A robot vacuum's sweeping roller is driven at one end by this gear, at 1,200 rpm with peaks of 0.2 N m. It turns in a 6801 ball bearing, 12 x 21 x 5 mm, whose middle is the datum; positions run outward from the roller. Its teeth mesh with a pinion of 12 teeth, module 0.7, 20 degrees, shifted by +0.3, at a centre distance of 15.4 mm, and the ratio is 32 to 12. The pinion lies between 2.9 and 8.4 mm, and a larger gear passes right behind it. The roller ends in a 5 mm square steel bar that reaches 1.5 mm. To clean the roller, the owner tilts it by 12 degrees and pulls it out, so the bar must come free without tools. Hair and dust get near. 60,000 a year.

The bar must drive the gear and yet tilt out of it. I give the gear a square socket that is 5.5 mm wide where it holds the bar's last 1.7 mm, and flared by 13 degrees from there toward the roller. When the bar tilts by 12 degrees, the end corner that leans on the wall is 1.2 mm inside the narrow part. The bar then needs 5 / cos 12 + 1.2 x tan 12 = 5.4 mm, so the tilt is free.

That puts the torque on short edges. The bar has 0.25 mm of play on each side, so it turns until its edges meet the socket's flats 2.2 mm from their middle. At 0.2 N m each of four carries about 200 / (4 x 2.2) = 23 N. Plastic would wear round there, so the gear is die-cast zinc, which also comes out of the mould with finished teeth.

The 32 teeth are shifted by -0.3 to suit the pinion and end at 7.9 mm, 0.5 mm before the larger gear. They have 0.6 degrees of draft. A journal of 11.97 mm goes into the bearing and is glued, and a shoulder of 14.4 mm rests on the inner ring only. A recess in the outer face keeps the rim and web thin, so that the casting fills and cools evenly.

A socket that ran right through into this recess would let hair and dust pass the bar, through gaps of 0.25 mm, and get into the gears behind. So it ends in a floor at 2.8 mm, 1.3 mm beyond the bar. The floor is 1.6 mm thick, much like the web. A closed socket can only be cored from the roller's side, which is why it flares to that side alone, and its narrow part has 0.5 degrees of draft. At the mouth, the socket's corners leave 1 mm of zinc in the journal.

CAD program (build123d, mm):

```python
"""Roller gear."""

from functools import cache
from math import acos, atan2, cos, degrees, pi, radians, tan
from build123d import *

MODULE = 0.7
ROLLER_GEAR = 32
SHIFT = 0.3
BACKLASH = 0.12
SPINDLE = 5


def outline(*corners):
    """A closed outline through corners (u, v) or (u, v, radius), anticlockwise. Calling it with a distance grows it."""

    def edges(grow=0):
        arcs = []
        for a, b, c in zip((corners[-1], *corners), corners, (*corners[1:], corners[0])):
            into, out = (Vector(q[0] - p[0], q[1] - p[1]).normalized() for p, q in ((a, b), (b, c)))
            turn = atan2(into.cross(out).Z, into.dot(out))
            away = (Vector(into.Y, -into.X) + Vector(out.Y, -out.X)).normalized()
            at = Vector(b[0], b[1]) + away * (grow / cos(turn / 2))
            r = b[2] + grow * (1 if turn > 0 else -1) if len(b) > 2 and b[2] else 0
            leg, sag = r * abs(tan(turn / 2)), r * (1 / cos(turn / 2) - 1) * (1 if turn > 0 else -1)
            arcs.append((at - into * leg, at - away * sag, at + out * leg))
        return linked(arcs)

    return edges


def linked(arcs):
    edges = []
    for arc, following in zip(arcs, (*arcs[1:], arcs[0])):
        edges += [e for e in (arc, (arc[2], following[0])) if (e[0] - e[-1]).length > 1e-6]
    return edges


def rect(u0, u1, v0, v1, r=0):
    (u0, u1), (v0, v1) = sorted((u0, u1)), sorted((v0, v1))
    return outline((u0, v0, r), (u1, v0, r), (u1, v1, r), (u0, v1, r))


def sketch(shape, grow=0, flip=1):
    runs = [[Vector(p.X, flip * p.Y) for p in run[::flip]] for run in shape(grow)[::flip]]
    wire = Wire([Edge.make_three_point_arc(*run) if len(run) == 3 else Edge.make_line(*run) for run in runs])
    return Face(wire)


ALONG = {"x": (Plane.YZ, 1), "y": (Plane.XZ, -1), "z": (Plane.XY, 1)}


def prism(shape, start, end, draft=0, along="z", grow=0):
    """The outline extruded from start to end; it narrows by the draft in degrees, or widens if that is negative."""
    plane, way = ALONG[along]
    start, end = way * start, way * end
    if draft < 0:
        start, end, draft, grow = end, start, -draft, grow + abs(end - start) * tan(radians(-draft))
    face, reach = sketch(shape, grow, 1 if end > start else -1), (0, 0, abs(end - start))
    solid = Solid.extrude_taper(face, reach, draft) if draft else Solid.extrude(face, reach)
    return solid.moved(plane.location * Location((0, 0, start), (0 if end > start else 180, 0, 0)))


def rod(u, v, d, start, end, draft=0, along="z"):
    """A cylinder, or with draft a cone that has diameter d at its start."""
    plane, way = ALONG[along]
    length, seat = abs(end - start), Plane(plane.from_local_coords((u, v, way * start)), plane.x_dir, plane.z_dir * way * (end - start))
    return Solid.make_cone(d / 2, d / 2 - length * tan(radians(draft)), length, seat) if draft else Solid.make_cylinder(d / 2, length, seat)


def put(*solids):
    add(list(solids))


def cut(*solids):
    add(list(solids), mode=Mode.SUBTRACT)


def lean(height, draft=1):
    return height * tan(radians(draft))


def teeth(count, shift):
    """Involute teeth of 20 degrees, the first on +u; each flank is an arc through three points of the involute."""
    pitch = MODULE * count / 2
    base, tip, root = pitch * cos(radians(20)), pitch + MODULE * (0.95 + shift), pitch - MODULE * (1.25 - shift)
    involute = lambda r: tan(acos(base / r)) - acos(base / r)
    half = lambda r: (MODULE * (pi / 2 + 2 * shift * tan(radians(20))) - BACKLASH) / (2 * pitch) + involute(pitch) - involute(max(r, base))
    flank = [max(root, base), (max(root, base) + tip) / 2, tip]

    def edges(grow=0):
        arcs = []
        for k in range(count):
            point = lambda r, side: Vector(r + grow, 0).rotate(Axis.Z, degrees(2 * pi * k / count + side * (half(r) + grow / r)))
            foot = lambda side: [[point(root, side)] * 3] if root < base else []
            arcs += [*foot(-1), [point(r, -1) for r in flank], [point(r, 1) for r in flank[::-1]], *foot(1)]
        return linked(arcs)

    return edges


def square(side):
    return rect(-side / 2, side / 2, -side / 2, side / 2)


DRIVE_BEARING = -2.5  # a 6801 carries the roller's gear
SOCKET_END, ROLLER_TILT = (-0.2, 2.8), 12  # the socket's narrow part, up to its floor


@cache
def make_roller_gear():
    with BuildPart() as gear:
        loft([Pos(0, 0, z) * sketch(teeth(ROLLER_GEAR, -SHIFT), -lean(7.9 - z, 0.6)) for z in (2.9, 7.9)], ruled=True)
        put(rod(0, 0, 14.4, 2.9, DRIVE_BEARING + 5), rod(0, 0, 11.97, DRIVE_BEARING + 5, -3.3, 0.6))
        socket, (low, high) = square(SPINDLE + 0.5), SOCKET_END  # flared, so that the roller tilts in and out; closed, so that no hair reaches the gears
        cut(prism(socket, low, high, 0.5), prism(socket, low, -3.3, -ROLLER_TILT - 1))
        cut(rod(0, 0, 16, 7.9, 4.4, 2))
    return gear.part


result = make_roller_gear()
```
